In a robot's left wrist this part holds the servo that bends the hand, and itself tilts sideways by ±35 degrees on the forearm. 50 a year.

Datum: where the two axes cross; x outward, y backward, z up.
- Servo: 40 mm across, axis on y. Its back is at y = 22, with four M3 on a 30 mm circle and a 12 mm pilot; its body reaches forward to y = -19. Its plug leaves the side at y = 0, 30 degrees from z toward x.
- Tilt bearing on x: 20 mm bore, 5 mm wide, from x = -24.5 to -29.5. A dome with an M4 screw clamps its inner ring from outside.
- Toothed sector, 4 mm thick, x = -22.5 to -18.5, its foot at z = 12.5, with M3 screws at z = 17, y = ±7.
- The hand's rear leg runs on a 15 mm journal, y = 25.5 to 29.5. Leads pass through its middle.
- The hand's frame sweeps round y at 39 mm.
- Two parts of the forearm stay still while the cradle tilts. The tilt bearing's cap, 41 mm outside and 27 mm inside, lies at x = -24.5 to -23. The tilt servo hangs above, x = -18 to 2 and y = -12 to 12, down to z = 32, with its lower corners rounded by 10 mm.

Peak torques: 8 N m about y, 5.2 N m about x.

Two axes must cross truly here, and this one piece carries both, so it is milled from a solid 6061 block: first the bore, then the back with its boss, then the trunnion and ledge.

The servo lies in a 40.1 mm bore with a wall just over 2 mm thick. It stands against a 3 mm floor, and four countersunk screws take its 8 N m. The boss behind is 15 mm outside and 12 mm inside, so it takes the servo's pilot, carries the rear leg and lets the leads through.

On the inboard side the round cup becomes a flat flank. From it stands the 20 mm trunnion, with a 23.5 mm shoulder for the bearing's ring. It is 0.1 mm shorter than the bearing, so the dome clamps the ring and not the trunnion.

Above it a ledge seats the sector's foot and so sets the teeth's distance from the axis; two screws clamp it there. An 8 mm hole lets the plug in.

CAD program (CadQuery, mm):

```python
"""Left wrist cradle. The cup of the wrist's servo. Its flat flank carries the trunnion, and over that a ledge for the sector."""

import math
import cadquery as cq

WRIST_OUT = 3
WRIST_LEG = (-28, -21.5)
CRADLE_R, CRADLE_Y, CRADLE_FLANK, CRADLE_FLANK_Z = 22.2, (-17, 13), -22.5, (-16, 12.5)
SECTOR_T = 4
SECTOR_SCREWS = [(17, -7), (17, 7)]
SERVO_D = 40
SERVO_L = 44
SERVO_BACK_PCD = 30
YOKE_Y = 25.5
FORK_T = 4
FORK_BUSH = (15, 17)
CLEAR = {2: 2.4, 2.5: 2.9, 3: 3.4, 4: 4.5, 5: 5.5, 6: 6.6}
HEADS = {"Cap": {2: (3.8, 2), 2.5: (4.5, 2.5), 3: (5.5, 3), 4: (7, 4), 5: (8.5, 5), 6: (10, 6)},
         "Button": {3: (5.7, 1.65), 4: (7.6, 2.2), 5: (9.5, 2.75), 6: (10.5, 3.3)},
         "Countersunk": {2: (4.48, 1.24), 3: (6.72, 1.86), 4: (8.96, 2.48)},
         "Tapping": {2.2: (4, 1.8), 2.9: (5.5, 2.4)}}
BEARINGS = {"6801": (12, 21, 5), "6804": (20, 32, 7), "6000": (10, 26, 8), "7001": (12, 28, 16), "wrist": (20, 31, 5)}


def on_circle(u, v, r, angle):
    return (u + r * math.cos(angle), v + r * math.sin(angle))


def rod(d, y0, y1):
    """A cylinder along the y axis."""
    return cq.Workplane("ZX", origin=(0, y0, 0)).circle(d / 2).extrude(y1 - y0)


r, back, (y0, y1), (z0, z1), (bore, _, wide) = SERVO_D / 2 + 0.05, SERVO_L / 2, CRADLE_Y, CRADLE_FLANK_Z, BEARINGS["wrist"]
ledge, top = CRADLE_FLANK + SECTOR_T, SECTOR_SCREWS[0][0] + 3.5
dome_x = WRIST_LEG[1] - wide - WRIST_OUT

# The flank runs into the round of the cup by a hollow below, and by a tangent from the ledge above
hollow_r = 4.5
hollow = (-math.sqrt((CRADLE_R + 4.55) ** 2 - (z0 - hollow_r) ** 2), z0 - hollow_r)
low = math.atan2(-hollow[1], -hollow[0]) - math.acos(-(CRADLE_R + hollow_r) / math.hypot(*hollow))
high = math.atan2(top, ledge) - math.acos(CRADLE_R / math.hypot(ledge, top))

flank = (
    cq.Workplane("XZ", origin=(0, y1, 0))
    .moveTo(*on_circle(0, 0, CRADLE_R, high))
    .lineTo(ledge, top)
    .lineTo(ledge, z1)
    .lineTo(CRADLE_FLANK, z1)
    .lineTo(CRADLE_FLANK, z0)
    .lineTo(hollow[0], z0)
    .threePointArc(on_circle(*hollow, -hollow_r, (low - math.pi / 2) / 2), on_circle(*hollow, -hollow_r, low))
    .lineTo(*on_circle(0, 0, CRADLE_R, low))
    .threePointArc(on_circle(0, 0, CRADLE_R, (low + high) / 2), on_circle(0, 0, CRADLE_R, high))
    .close()
    .extrude(y1 - y0)
)

# The trunnion, with its shoulder for the bearing
shoulder = cq.Workplane("YZ", origin=(CRADLE_FLANK, 0, 0)).circle((bore + 3.5) / 2).extrude(dome_x + wide - CRADLE_FLANK)
trunnion = cq.Workplane("YZ", origin=(dome_x + wide, 0, 0)).circle(bore / 2).extrude(0.1 - wide)

dome_hole = cq.Workplane("YZ", origin=(dome_x, 0, 0)).circle(4 / 2).extrude(12)
sector_holes = (
    cq.Workplane("YZ", origin=(ledge, 0, 0))
    .pushPoints([(v, u) for u, v in SECTOR_SCREWS])
    .circle(3 / 2)
    .extrude(12)
)

# the window for the wrist servo's plug
plug_out = (math.sin(math.radians(30)), 0, math.cos(math.radians(30)))
plug_window = (
    cq.Workplane(cq.Plane(origin=(0, 0, 0), xDir=(0, 1, 0), normal=plug_out))
    .circle(8 / 2)
    .extrude(CRADLE_R + 2)
)

cradle = (
    rod(2 * CRADLE_R, y0, back + 3)
    .union(flank)
    .union(shoulder)
    .union(trunnion)
    .cut(rod(2 * r, y0, back))
    .cut(dome_hole)
    .cut(plug_window)
    .cut(sector_holes)
    .union(rod(FORK_BUSH[0], back + 3, YOKE_Y + FORK_T))
    .cut(rod(12, back, YOKE_Y + FORK_T))
)

# The screws of the servo's back
result = (
    cradle.copyWorkplane(cq.Workplane("ZX", origin=(0, back + 3, 0)))
    .polarArray(SERVO_BACK_PCD / 2, 45, 360, 4)
    .cskHole(CLEAR[3], HEADS["Countersunk"][3][0], 90, 3)
)
```
